A hardened 2 mm gear pin stands in the 1.2 mm floor of a moulded nylon deck and pushes sideways with about 62 N when the servo stalls. Something must hold its foot upright without play, yet let it be pushed in by hand, and give the lowest gear a face to run on at z 1.4, where z = 0 is the deck's underside; that gear's steel end is 4.1 mm across and turns at up to 4,800 rpm in grease. Nothing may project below z 0, where a metal case lies against the deck. The floor has a 3.96 mm hole for the part, with a recess 5.2 mm wide and 0.2 mm deep round its top. One goes into each of 20,000 servos a year.

Straight in the nylon, a 2 mm pin would press on the 1.2 mm floor with 62 / (2 × 1.2) = 26 MPa, and the gear would rub on plastic. A brass bush spreads the load and gives a running face. Brass turns quickly from bar and runs well against steel.

The body is 4 mm across and pressed into the floor. Below the flange, less its chamfer, it bears over 0.8 mm: 62 / (4 × 0.8) = 19 MPa.

It is 1.4 mm high, flush with the deck's underside and ending at the gear's height. At the top a flange 5 mm wide and 0.4 mm thick stops it on the deck and covers the gear's whole 4.1 mm end.

The bore is reamed to 2.0 mm, so the pin slides in by hand and stands without play. Both ends of the bore are broken by 0.1 mm to start it.

CAD program (CadQuery, mm):

```python
"""Deck bush. Its flange is the thrust face of the lowest gear."""

import cadquery as cq

EDGE_BREAK = 0.1
PUSH_D = 2
BUSH_D = 4
DECK_BUSH_H = 1.4
BUSH_FLANGE_D = 5
BUSH_FLANGE_T = 0.4
bore = PUSH_D
height = DECK_BUSH_H

flange = (
    cq.Workplane("XY")
    .workplane(offset=height - BUSH_FLANGE_T)
    .circle(BUSH_FLANGE_D / 2)
    .extrude(BUSH_FLANGE_T)
)

sleeve = (
    cq.Workplane("XY")
    .circle(BUSH_D / 2)
    .extrude(height)
    .faces("<Z")
    .edges()
    .chamfer(2 * EDGE_BREAK)
    .union(flange)
    .faces(">Z")
    .workplane()
    .hole(bore)
    .edges("%CIRCLE")
    .edges(cq.selectors.RadiusNthSelector(0))
    .chamfer(EDGE_BREAK)
)

result = sleeve
```
